- Start and stop key on the floating control panel of a pool robot. It has to keep splashes and brief dunking out of the electronics behind it.
- Datum: the panel's underside, outward positive.
- Panel: 3 mm thick with a 20 mm hole.
- Circuit board: its face lies 8 mm below the panel's underside and is screwed to fixed posts. On it, under the middle of the hole, stands a push switch whose plunger ends 5 mm above the board.
- The flange of the nearest indicator light begins 12.8 mm from the hole's axis.
- Pressed with a wet finger; sun and chlorine.
- 20,000 a year, fitted by hand without glue.

One silicone moulding can be key, spring and seal together. Silicone stands sun and chlorine and stays soft.

The key fills the 20 mm hole and stands 0.6 mm proud, so a finger finds it. A flange 25 mm across and 1.5 mm thick lies against the panel's underside, inside the 12.8 mm limit.

A skirt runs from the flange to the board. Unloaded it ends 9.2 mm below the panel, but the board sits at 8 mm. Screwing the board down therefore squeezes it by 1.2 mm, about 16 % of its length, and that presses the flange tight without glue.

The face is a skin 1.4 mm thick that gives way under the finger. A stem about 4 mm across reaches down from it and stops 0.2 mm above the switch, so the switch isn't held pressed.

The model, in CadQuery:

```python
"""Button. A silicone key; z = 0 is the panel's underside. The board squeezes its skirt, so that its flange seals, and its stem presses the switch."""

import cadquery as cq

WALL = 3  # the panel's thickness
BUTTON_D = 20
SKIRT_SQUEEZE = 1.2
PANEL_Z = -12.6


def turned(*points):
    """The solid of revolution about z of a profile of (radius, z)."""
    return cq.Workplane("XZ").polyline(points).close().revolve(360, (0, 0, 0), (0, 1, 0))


r, foot = BUTTON_D / 2, PANEL_Z + 1.6 + WALL - SKIRT_SQUEEZE
stem = [(0, -2.8), (2, -2.8), (2.3, 2.2)]
skirt = [(r - 1.7, 2.2), (r - 1.4, foot), (r + 0.6, foot), (r + 1, -1.5), (r + 2.5, -1.5), (r + 2.5, 0), (r, 0)]
button = turned(*stem, *skirt, (r - 0.05, WALL), (r - 1, WALL + 0.6), (0, WALL + 0.6))

result = button
```
